Design the underside of a drone's body; 20,000 a year, dry outdoor use. Datum: middle of the seam with the upper shell, nose toward -y, z up.

- Inside, frame pillars end at z = -46.8. Battery bay and camera rail are screwed to them from below, 2.9 mm screws: (±9, 3), (±18, 83), (±10, -75), (±10, -47). They carry 1 kg.
- Rail pegs, 2.95 mm: (±10, -61).
- The battery slides in from behind on the bay's lips, the top of its lid at z = -55. This part keeps it from lifting.
- The battery's plug hangs under the floor on two 2.2 mm screws from inside: (16.3, 4), (30.7, 4).
- Upper shell's bosses, 4.6 mm, reach z = -1.2 at (±25, -93), (±52, 64).
- Six arms, every 60° from the nose, fold down on brackets 26.6 wide, which reach down to z = -15; hinges at z = -7, radius 103 (nose, tail) and 86. The nose arm rests on this part at 70°, with a sleeve that tapers from 21.1 to 19.4 mm between 15.2 and 26.8 mm out from the hinge; unfolded, its axis lies 9 mm above the hinge.
- Leg drives, 20 wide, leave sideways at y = -5; at the belly's side they reach down to z = -31.3.
- Two 10 mm transducers look forward at x = ±11.5, z = -35.5.
- Plugs pass the floor: 8.1 x 15.5 at (23.5, 8), and a six-way JST SH, which needs an 8 mm hole, at (0, -72).
- The circuit boards inside need air.

The pillars carry the load, so this part can be a skin. It is PC-ABS, injection moulded, with 1.2 mm walls. The floor lies at z = -48, so its inner face meets the pillars and is clamped between them and what hangs below. It needs only 3.3 mm clearance holes there.

The mould parts at the seam. The arms' ways are open toward it, so the core forms them without slides. Their side edges lean 3 degrees, because steel shuts on steel there. They are 27.4 mm wide at the side arms' floor, which clears the brackets. The nose arm's way has a deeper sill with a saddle shaped to the folded arm.

Four towers take the upper shell's bosses in 1.2 mm deep seats, with screw wells from below. Eight slots on each side let air through. They and the transducers' holes lie across the pull and need slides. The larger plug gets a 9 x 17 mm window.

The part in CadQuery (millimetres):

```python
"""Lower shell."""

import math
import cadquery as cq

WALL = 1.2  # shells and covers
DRAFT, SHUT_OFF = 0.7, 3  # faces along a mould's pull; the edges of windows, where steel shuts on steel
COVE, ROOT = WALL / 2, 0.5  # radii inside the shells' corners, and at the roots of ribs and bosses
SMALL_CLEAR = 2.5
SMALL_BOSS = 4.6
LARGE_CLEAR = 3.3
SEAM_Z = 228
PLAN = [(25, -112), (35, -105), (43, -92), (61, -62), (72, -30), (72, 30), (61, 62), (43, 95), (26, 103)]  # one side, at the seam
BAND_DRAFT = 5
SHOULDER_W = 33
SHOULDER_END = 9
NOTCH_HALF = 13.7
WING_Z, BELLY_Z, CHIN_Z = -15, -48, -45
BELLY_SIDE = (47, 39.5)  # half widths at the wings and at the floor
BELLY_FACETS = [
    [(BELLY_SIDE[0], 0, WING_Z), (BELLY_SIDE[0], 10, WING_Z), (BELLY_SIDE[1], 0, BELLY_Z)],
    [(0, -106, WING_Z), (10, -106, WING_Z), (0, -88, BELLY_Z)],
    [(27, -106, WING_Z), (44, -85, WING_Z), (37, -80, BELLY_Z)],
    [(0, 94, WING_Z), (10, 94, WING_Z), (0, 91, BELLY_Z)],
    [(36, 94, WING_Z), (46, 76, WING_Z), (31, 91, BELLY_Z)]]
CHIN = [(21.5, -108), (36, -84)]
CHIN_SILL = -23.5
BELLY_VENTS, BELLY_VENT_Z = [-73 + 7 * k for k in range(8)], (-39, -26)
SONAR_X = 11.5
SONAR_Z = -35.5
SONAR_D = 10
SHELL_SCREWS = [(25, -93), (-25, -93), (52, 64), (-52, 64)]
SHELL_SPIGOT, SHELL_SEAT = -1.2, -3.7  # each of the canopy's bosses enters its tower
PLUG_WAY = 8  # a hole that a six-way JST SH plug passes
ARM_Z = 230
ARM_ANGLES = [-90 + 60 * k for k in range(6)]
HINGE_R = [103, 86, 86, 103, 86, 86]  # nose and tail lie further out, on the long body
FOLDS = [70, 90, 90, 90, 90, 90]  # the nose arm meets the chin before it hangs plumb
PIVOT_Z = -9
SLEEVE_END = 29
SLEEVE_TAPER = [(10.55, 15.2), (9.7, SLEEVE_END - 2.2)]  # radius, x
LEG_Y = -5
BAY_SCREWS = [(9, 3), (-9, 3), (18, 83), (-18, 83)]
BATTERY_Z = -9
PLUG_X = 23.5
PLUG_Y = 4
PLUG_SCREWS = [(PLUG_X + way * 7.2, PLUG_Y) for way in (1, -1)]
XT60_WAY_W, XT60_WAY_L = 9, 17  # a window that the XT60 socket on the battery leads passes, 8.1 x 15.5
KEEPER_X = 30
PAN_Y = -62
RAIL_SCREWS = [(10, -13), (-10, -13), (10, 15), (-10, 15)]
RAIL_PEGS = [(10, 1), (-10, 1)]


def rect(x0, x1, y0, y1):
    return [(x0, y0), (x1, y0), (x1, y1), (x0, y1)]


def both_sides(half):
    return [*half, *((-x, y) for x, y in reversed(half))]


def inset(points, by):
    """A counter-clockwise polygon with every side moved inward."""
    out = []
    for a, b, c in zip(points[-1:] + points[:-1], points, points[1:] + points[:1]):
        n, m = (cq.Vector(p[1] - q[1], q[0] - p[0], 0).normalized() for p, q in ((a, b), (b, c)))
        shift = (n + m) * (by / (1 + n.dot(m)))
        out.append((b[0] + shift.x, b[1] + shift.y))
    return out


def prism(points, z0, z1, slope=DRAFT, at=cq.Plane.XY()):
    """A counter-clockwise polygon raised from z0 to z1, drafted so that it narrows on the way."""
    narrow = inset(points, abs(z1 - z0) * math.tan(math.radians(slope)))
    foot = [at.toWorldCoords((x, y, z0)) for x, y in points]
    top = [at.toWorldCoords((x, y, z1)) for x, y in narrow]
    sides = zip(foot, foot[1:] + foot[:1], top[1:] + top[:1], top)
    faces = [cq.Face.makeFromWires(cq.Wire.makePolygon(list(ring), close=True)) for ring in (foot, top, *sides)]
    return cq.Workplane(obj=cq.Solid.makeSolid(cq.Shell.makeShell(faces)))


def posts(places, d, z0, z1, slope=DRAFT):
    """Round bosses or cored holes: d across at z0, narrowing toward z1."""
    h = abs(z1 - z0)
    end = d / 2 - h * math.tan(math.radians(slope))
    return cq.Workplane(obj=cq.Compound.makeCompound([
        cq.Solid.makeCone(d / 2, end, h, cq.Vector(x, y, z0), cq.Vector(0, 0, math.copysign(1, z1 - z0)))
        for x, y in places]))


def holes(places, d, z0, z1):
    return cq.Workplane("XY", origin=(0, 0, z0)).pushPoints(places).circle(d / 2).extrude(z1 - z0)


def trim(body, origin, normal):
    """Takes away all that lies beyond a plane."""
    return body.cut(cq.Workplane(cq.Plane(origin, normal=normal)).rect(600, 600).extrude(200))


def facets(body, planes, inside, wall=0.0):
    """Trims the part by each facet and its mirror image."""
    for points in planes:
        for side in (1, -1) if points[0][0] else (1,):
            a, b, c = (cq.Vector(side * x, y, z) for x, y, z in points)
            normal = (b - a).cross(c - a).normalized()
            if normal.dot(a - cq.Vector(*inside)) < 0:
                normal = normal * -1
            body = trim(body, a - normal * wall, normal)
    return body


def level(body, z):
    """The edges that lie flat at this height."""
    return body.edges().filter(lambda edge: all(abs(v.Z - z) < 1e-4 for v in edge.Vertices()))


def creases(body, edges, hollow=True, least=35):
    """Those edges that are inside corners, or outside ones, where the faces turn by more than so many degrees."""
    solid = body.solids().val()
    found = []
    for edge in edges.vals():
        sides = edge.ancestors(solid, "Face").Faces()
        if len(sides) != 2:
            continue
        middle = edge.positionAt(0.5)
        a, b = (face.normalAt(middle) for face in sides)
        if math.degrees(a.getAngle(b)) > least and solid.isInside(middle + (a - b) * 0.01) == hollow:
            found.append(edge)
    return found


def coved(room, r=COVE):
    """A room with its corners rounded, all but the rim of its mouth."""
    return room.newObject(creases(room, room.edges("not >Z"), False)).fillet(r)


def arm_plane(k, z=0.0):
    """The plane at arm k's hinge, with x along the arm."""
    angle = math.radians(ARM_ANGLES[k])
    out = cq.Vector(math.cos(angle), math.sin(angle), 0)
    return cq.Plane(out * HINGE_R[k] + cq.Vector(0, 0, z), out, (0, 0, 1))


def shoulder(k, wall, height, corner):
    """The fairing under arm k's hinge."""
    half = SHOULDER_W / 2 - wall
    lean, high, low = 0.025 * abs(height), height + wall, int(bool(wall))
    end = arm_plane(k)
    start = -40 if k % 3 else -14
    fairing = (
        cq.Workplane(cq.Plane(end.origin, end.yDir, end.xDir))
        .workplane(offset=start)
        .polyline([(-half, low), (half, low), (half - lean, high), (lean - half, high)])
        .close()
        .extrude(SHOULDER_END + 1 - start)
        .faces("<Z")
        .edges(cq.selectors.ParallelDirSelector(end.xDir))
        .fillet(corner - wall)
    )
    return trim(fairing, end.origin + end.xDir * (SHOULDER_END - wall), end.xDir + cq.Vector(0, 0, -0.02))


def lower_body(wall=0.0):
    """The lower shell's skin, or with a wall the room inside it."""
    z0, z1 = BELLY_Z + wall, WING_Z + 2.5
    belly = cq.Workplane("XY", origin=(0, -5, z0)).rect(100, 210).extrude(z1 - z0)
    belly = facets(belly, BELLY_FACETS, (0, 0, -30), wall)
    band = prism(inset(both_sides(PLAN), wall - 0.09 * bool(wall)), int(bool(wall)), WING_Z + wall, BAND_DRAFT)
    chin = prism(inset(both_sides(CHIN), wall - 0.3), WING_Z + 2.5, CHIN_Z + wall, 1)
    parts = [band, belly, chin, *(shoulder(k, wall, WING_Z + 0.1 * bool(wall), 2.5) for k in range(1, 6))]
    if wall == WALL:
        parts = [coved(part) for part in parts]
    skin = parts[0]
    for part in parts[1:]:
        skin = skin.union(part)
    for z in () if wall else (WING_Z, CHIN_Z):
        skin = skin.newObject(creases(skin, level(skin, z))).fillet(COVE)
    return skin


def arm_notch(k):
    """A way for a folding arm, open toward the seam."""
    floor = WING_Z - 1 if k else CHIN_SILL
    half = NOTCH_HALF + (floor - WING_Z) * math.tan(math.radians(SHUT_OFF))
    return prism(rect(-8, 14, -half, half), floor, 2, -SHUT_OFF, arm_plane(k))


def saddle():
    """A saddle in the sill, where the folded nose arm lies."""
    folded = (
        cq.Location(arm_plane(0, ARM_Z - SEAM_Z + PIVOT_Z))
        * cq.Location((0, 0, 0), (0, 1, 0), FOLDS[0])
        * cq.Location((0, 0, -PIVOT_Z))
    )
    (r0, x0), (r1, x1) = SLEEVE_TAPER
    return (
        cq.Workplane(cq.Plane(folded))
        .polyline([(x0, 0), (x0, r0 + 0.05), (x1, r1 + 0.05), (x1, 0)])
        .close()
        .revolve(360, (0, 0), (1, 0))
    )


def leg_notches():
    """Ways for the leg drives, open toward the seam."""
    return (
        cq.Workplane("YZ")
        .polyline([(LEG_Y - 12, -35), (LEG_Y + 12, -35), (LEG_Y + 12.4, 2), (LEG_Y - 12.4, 2)])
        .close()
        .extrude(80, both=True)
        .edges("|X and <Z")
        .fillet(4)
    )


def belly_vents():
    z0, z1 = BELLY_VENT_Z
    return (
        cq.Workplane("YZ")
        .pushPoints([(y + 1.7, (z0 + z1) / 2) for y in BELLY_VENTS])
        .rect(3.4, z1 - z0)
        .extrude(48, both=True)
    )


towers = posts(SHELL_SCREWS, 8.6, 0, BELLY_Z, -0.5)
for x, y in SHELL_SCREWS[2:]:  # a rib ties each rear tower to the band
    towers = towers.union(prism(rect(*sorted((x, 1.2 * x)), y - 0.4, y + 0.4), -1.5, WING_Z, -0.5))
for x in (SONAR_X, -SONAR_X):  # seats of the transducers
    towers = towers.union(prism(rect(x - 6.7, x + 6.7, -109, -104.8), SONAR_Z + 6.7, CHIN_Z, -0.5))
towers = towers.intersect(lower_body(WALL / 2))

shell = lower_body().cut(lower_body(WALL)).union(towers)
keeper_side = (
    cq.Workplane("YZ")
    .polyline([(10, BELLY_Z), (10, BELLY_Z - 8), (59.5, BELLY_Z - 8), (75, BELLY_Z)])
    .close()
    .extrude(40, both=True)
)
for x in (KEEPER_X, -KEEPER_X):  # ribs that keep the battery down on its lips
    keeper = prism(rect(x - 0.6, x + 0.6, 14, 75), BELLY_Z, BELLY_Z + BATTERY_Z + 2.3, 1)
    shell = shell.union(keeper.intersect(keeper_side))
shell = shell.newObject(creases(shell, level(shell, BELLY_Z))).fillet(ROOT)

for k in range(6):
    shell = shell.cut(arm_notch(k))
shell = shell.cut(saddle()).cut(leg_notches())
shell = (
    shell.cut(posts(SHELL_SCREWS, SMALL_BOSS + 0.2, 0, SHELL_SPIGOT, 3))
    .cut(posts(SHELL_SCREWS, 5.6, SHELL_SEAT, BELLY_Z, -0.5))
    .cut(holes(SHELL_SCREWS, SMALL_CLEAR, SHELL_SEAT, 0))
    .cut(belly_vents())
)
for x in (SONAR_X, -SONAR_X):  # bezels
    bezel = (
        cq.Workplane("XY", origin=(x, 0, SONAR_Z))
        .polyline([(0, -107.2), (6.5, -107.2), (6.4, -108.7), (0, -108.7)])
        .close()
        .revolve(360, (0, 0), (0, 1))
        .faces("<Y")
        .edges()
        .fillet(0.4)
    )
    shell = shell.union(bezel)
shell = shell.cut(
    cq.Workplane("XZ", origin=(0, -103, 0))
    .pushPoints([(SONAR_X, SONAR_Z), (-SONAR_X, SONAR_Z)])
    .circle((SONAR_D + 0.1) / 2)
    .extrude(9)
)

floor = (BELLY_Z - 1, BELLY_Z + WALL + 0.5)
xt60_way = (
    cq.Workplane("XY", origin=(PLUG_X, PLUG_Y - XT60_WAY_W / 2 + XT60_WAY_L / 2, floor[0]))
    .placeSketch(cq.Sketch().rect(XT60_WAY_W, XT60_WAY_L).vertices().fillet(1))
    .extrude(floor[1] - floor[0], taper=-DRAFT)
)
shell = (
    shell.cut(holes(BAY_SCREWS + [(x, y + PAN_Y) for x, y in RAIL_SCREWS], LARGE_CLEAR, *floor))
    .cut(holes([(x, y + PAN_Y) for x, y in RAIL_PEGS], 3, *floor))
    .cut(holes(PLUG_SCREWS, SMALL_CLEAR, *floor))
    .cut(xt60_way)  # battery leads
    .cut(holes([(0, PAN_Y - 10)], PLUG_WAY, *floor))  # gimbal lead
)

result = shell
```
